A toy robot rolls on wheels hidden in its feet. This part is the outer half of the right foot's silver sole; 100,000 a year.

Datum: the floor under the foot's seam; x outward, y forward, z up.

- The white upper rests on its top edge. At the seam that joint runs at z = 18.7 (y −36), 4.3 (y −18 to 3), 19.9 (y 17) and 17.7 (y 38); it rises by 3.5° outward.
- Drive wheel: 22 mm across, centre (y −22, z 11), outer face at x = 14.9.
- Toe roller: 12 mm across, 12 mm wide, centre (28, 6), on a 2 × 20 mm pin centred on the seam. Up to 40 N on the pin, shared with the inner half.
- The upper's two hanger plates, x = 0 to 1.8, have 4.35 mm holes at (−37.2, 10.5) and (38.5, 10.5). The inner half brings 2.3 × 8 screws there, and sockets 4.36 mm wide and 1 mm deep.
- Foot length at most 105 mm. Pulls of 20 N fore or aft, 30 N sideways. Hard indoor floors, kicks and scuffs.

The sole must hang on the upper, carry the roller and let the wheels through. I mould it in ABS with 2 mm walls and spray it silver.

Two 4.2 mm pegs pass through the hanger plates into the inner half, so a fore-and-aft pull goes through pegs and not through screw threads. An outward pull of 30 N at mid-length loads the two screws with about 15 N each. The screws cut into pilots inside these pegs, and ribs tie the bosses to heel and toe.

Beside the wheel the joint has risen to about 5.2 mm, and the sole is only some 3.4 mm high. That strip alone ties heel to toe, so it is solid. The wheel's opening ends at x = 15.4, 0.5 mm clear of the wheel.

The roller's pin enters a blind hole of 2.05 mm. Half of 40 N over about 3.7 mm of pin is under 3 MPa.

Outside, a bevel rises to a crease at 6.2 mm, where the foot is 91 mm long. Above it the walls lean in by 11.5° to a bevelled rim.

The model, in CadQuery:

```python
"""Right sole outer."""

import math
import cadquery as cq


def rect(a0, a1, b0, b1):
    return [(a0, b0), (a1, b0), (a1, b1), (a0, b1)]


DRAFT, RIB_DRAFT, CORE_TAPER = 1.5, 0.7, 0.01  # skins; bosses, ribs and recesses; pins, on the radius
SHUT_DRAFT = 3.5  # edges along which the halves of a mould shut
WALL = 2
FAR = 34  # beyond every skin
PILOT_D = 1.8
SPIGOT_D = 4.2
SPIGOT = 1
PILOT_MAX = 20
SOLE_PLAN = [(0, -45), (9, -44.1), (16.4, -41.7), (20.4, -36.8), (21.7, -28), (20.6, -16), (20.4, -5), (22.4, 9), (24.5, 22), (23.8, 33), (18, 41.2), (9, 44.8), (0, 46)]  # at the crease
SOLE_WIDTH = 1.04  # of that plan, on the outer side of the seam
SOLE_Z, CREASE_Z, SOLE_CHAMFER = 1.4, 6.2, 2.8  # the underside; the crease, where the sole is widest; the bevel under it
SOLE_FLARE, RIM_BEVEL_H, RIM_BEVEL_W = 11.5, 2.2, (1.4, 2.6)  # the walls lean in from the crease; the bevel along their top: high, and wide at heel and toe
SOLE_EDGE = [(-50, -12), (-50, 20.7), (-36, 18.7, 25), (-23.6, 15.6, 9), (-20.4, 4.2, 2.5), (5.5, 4.2, 2.5), (8.5, 13, 12), (16.5, 20.6, 10), (29, 20, 20), (38, 17.5, 20), (55, 17), (55, -12)]
SOLE_SILL = rect(-36, 12, 0, 5.8)  # beside the wheels' window the sole is solid up to the joint
SOLE_SCREWS, SOLE_PILOT = [(-37.2, 10.5), (38.5, 10.5)], 14
ROLLER = (28, 6)
ROLLER_W = 12
ROLLER_PIN = (2, 20)
WHEEL_D = 22
WHEEL_W = 4.4
WHEEL_X = 10.5
AXLE = (-22, WHEEL_D / 2)
HANGER_T = 1.8


def outline(corners, level, grow=0.0):
    """A closed wire at x = level through corners (y, z) or (y, z, radius), moved outward by grow."""
    points = [cq.Vector(c[0], c[1], 0) for c in corners]
    turn = math.copysign(1, sum(a.cross(b).z for a, b in zip(points, points[1:] + points[:1])))
    runs = []
    for k, corner in enumerate(corners):
        before = (points[k] - points[k - 1]).normalized()
        after = (points[(k + 1) % len(points)] - points[k]).normalized()
        bend = math.atan2(before.cross(after).z, before.dot(after))
        tip = points[k] + (before + after).cross(cq.Vector(0, 0, turn)) * (grow / (1 + math.cos(bend)))
        if len(corner) == 2:
            runs.append([tip])
        else:
            radius = max(corner[2] + grow * turn * math.copysign(1, bend), 0.2)
            leg, dip = radius * math.tan(abs(bend) / 2), radius / math.cos(bend / 2) - radius
            runs.append([tip - before * leg, tip + (after - before).normalized() * dip, tip + after * leg])
    sketch = cq.Workplane("YZ", origin=(level, 0, 0)).moveTo(runs[0][0].x, runs[0][0].y)
    for k, run in enumerate(runs):
        if k > 0:
            sketch = sketch.lineTo(run[0].x, run[0].y)
        if len(run) == 3:
            sketch = sketch.threePointArc((run[1].x, run[1].y), (run[2].x, run[2].y))
    return sketch.close().val()


def prism(corners, start, end, draft=RIB_DRAFT, grow=0.0):
    """A rib, pad or pocket along x, with that outline at start; it widens toward end by the draft."""
    wider = grow + abs(end - start) * math.tan(math.radians(draft))
    return cq.Solid.makeLoft([outline(corners, start, grow), outline(corners, end, wider)], True)


def turned(profile, at):
    """A body of revolution along x through corners (radius, level)."""
    return (
        cq.Workplane("XY", origin=(0, *at))
        .polyline([(level, radius) for radius, level in profile])
        .close()
        .revolve(360, (0, 0, 0), (1, 0, 0))
    )


def column(at, diameter, face):
    """A boss that stands in a half shell, from face to the wall."""
    length = FAR - face
    wider = diameter / 2 + length * math.tan(math.radians(RIB_DRAFT))
    return cq.Solid.makeCone(diameter / 2, wider, length, cq.Vector(face, *at), cq.Vector(1, 0, 0))


def notch(corners, reach):
    """An opening in a shell: it has that outline where it ends, and widens toward the seam."""
    return prism(corners, reach, -0.6, SHUT_DRAFT, -0.1)


def pilot(at, floor, tip=-SPIGOT):
    """The hole that a screw cuts into, with its lead-in, cored down toward the wall."""
    r, deep = PILOT_D / 2 + 0.03, min(floor - tip, PILOT_MAX)
    return turned([(0, tip - 0.2), (r + 0.3, tip - 0.2), (r, tip + 0.3), (r - deep * CORE_TAPER, tip + deep), (0, tip + deep)], at)


def peg(at, diameter, start, end):
    """A pin with a lead-in at its end."""
    lead = math.copysign(0.3, end - start)
    return turned([(0, start), (diameter / 2, start), (diameter / 2, end - lead), (diameter / 2 - 0.3, end), (0, end)], at)


def socket(at, diameter, mouth, floor):
    """A blind hole with a lead-in at its mouth."""
    lead = math.copysign(0.3, floor - mouth)
    return turned([(0, mouth - lead), (diameter / 2 + 0.4, mouth - lead), (diameter / 2, mouth + lead), (diameter / 2, floor), (0, floor)], at)


def sole_stations(under_joint, count=44):
    """From heel to toe along the crease: the place, the way inward, the height at which the top bevel begins, and that bevel's width."""
    points = [cq.Vector(x * SOLE_WIDTH, y, 0) for x, y in SOLE_PLAN]
    run = [0.0]
    for a, b in zip(points, points[1:]):
        run.append(run[-1] + (b - a).Length)
    plan = cq.Edge.makeSpline(points, tangents=[cq.Vector(1, 0.05, 0), cq.Vector(-1, 0.05, 0)], parameters=run, scale=False)
    heel, toe = RIM_BEVEL_W
    stations = []
    for k in range(count + 1):
        at = plan.positionAt(k / count)
        inward = cq.Vector(0, 0, 1).cross(plan.tangentAt(k / count))
        x, y, _ = (at + inward * 3.5).toTuple()
        upright = cq.Edge.makeLine(cq.Vector(x, y, 0), cq.Vector(x, y, 60))
        joint = max(v.Z for v in upright.intersect(under_joint).Vertices())
        wall = joint - RIM_BEVEL_H - CREASE_Z
        shoulder = CREASE_Z + (wall + 1 + math.hypot(wall - 1, 1.5)) / 2
        bevel = heel + (toe - heel) * min(max(at.y / SOLE_PLAN[-1][1], 0), 1)
        stations.append((at, inward, shoulder, bevel))
    return stations


def sole_outside(stations, inset=0.0, run=1.7):
    """Half of the sole, moved inward by inset: a bevel up to the crease, flared walls, and a bevel along their top that is run times as high as the part left under the joint."""
    lean, slope = math.tan(math.radians(SOLE_FLARE)), math.tan(math.radians(DRAFT))
    past = 0.3 if inset > 0 else 0.0
    rings = []
    for k, (at, inward, shoulder, bevel) in enumerate(stations):
        rise = lean * (shoulder - CREASE_Z)
        top = rise + run * bevel
        profile = [
            (SOLE_CHAMFER - 0.5 * inset, SOLE_Z + inset),
            (0, CREASE_Z + 0.15 * inset),
            (rise, shoulder - 0.2 * inset),
            (top, shoulder + run * RIM_BEVEL_H - 0.2 * inset),
            (top, 30 - inset),
        ]
        ring = []
        for (back, z), tilt in zip(profile, (slope, 0, 0, 0, -3 * slope)):
            p = at + inward * (inset + back)
            x = p.x if 0 < k < len(stations) - 1 else -past
            ring.append(cq.Vector(x, p.y, z + tilt * x))
        rings.append(ring)
    parameters = [float(k) for k in range(len(stations))]
    lines = [cq.Edge.makeSpline(list(line), parameters=parameters) for line in zip(*rings)]
    walls = [cq.Face.makeRuledSurface(low, high) for low, high in zip(lines, lines[1:])]
    ends = [
        cq.Face.makeFromWires(cq.Wire.assembleEdges([line, cq.Edge.makeLine(line.endPoint(), line.startPoint())]))
        for line in (lines[0], lines[-1])
    ]
    seam = cq.Face.makeFromWires(cq.Wire.makePolygon([*rings[0], *rings[-1][::-1]], close=True))
    return cq.Workplane(obj=cq.Solid.makeSolid(cq.Shell.makeShell([*walls, *ends, seam])))


def sole_half():
    (y, z), cheek = ROLLER, ROLLER_W / 2 + 0.25
    # all that lies below the joint of upper and sole, which rises away from the seam
    under_joint = prism(SOLE_EDGE, -1, FAR, SHUT_DRAFT)
    stations = sole_stations(under_joint)

    hollow = sole_outside(stations, WALL, 0.7)  # inside, the bevel stops short of the joint and leaves a land
    for at in SOLE_SCREWS:
        hollow = hollow.cut(column(at, 6, HANGER_T))
    for at, level in SOLE_SCREWS:
        hollow = hollow.cut(prism(rect(at, 1.3 * at, level - 2.6, level + 2.6), HANGER_T, FAR))  # ties to the wall
    hollow = hollow.cut(prism([(y - 2.2, 0), (y + 2.2, 0), (y + 2.2, z + 2.2, 2), (y - 2.2, z + 2.2, 2)], cheek - 0.5, FAR))
    hollow = hollow.cut(prism(SOLE_SILL, WHEEL_X + WHEEL_W + 0.6, FAR))

    # openings for the wheels and for the toe roller
    wheel_window = notch(rect(AXLE[0] - 9.5, AXLE[0] + 9.5, -2, 8), WHEEL_X + WHEEL_W + 0.5)
    roller_window = notch(rect(y - 6.2, y + 6.2, -2, 9), cheek)
    return (
        sole_outside(stations)
        .cut(hollow)
        .intersect(cq.Workplane(obj=under_joint))
        .cut(wheel_window)
        .cut(roller_window)
        .cut(socket(ROLLER, ROLLER_PIN[0] + 0.05, cheek, ROLLER_PIN[1] / 2 + 0.2))
    )


def make_right_sole_outer():
    part = sole_half()
    for at in SOLE_SCREWS:
        part = part.union(peg(at, SPIGOT_D, HANGER_T + 0.5, -SPIGOT))
    for at in SOLE_SCREWS:
        part = part.cut(pilot(at, SOLE_PILOT))
    return part


result = make_right_sole_outer()
```
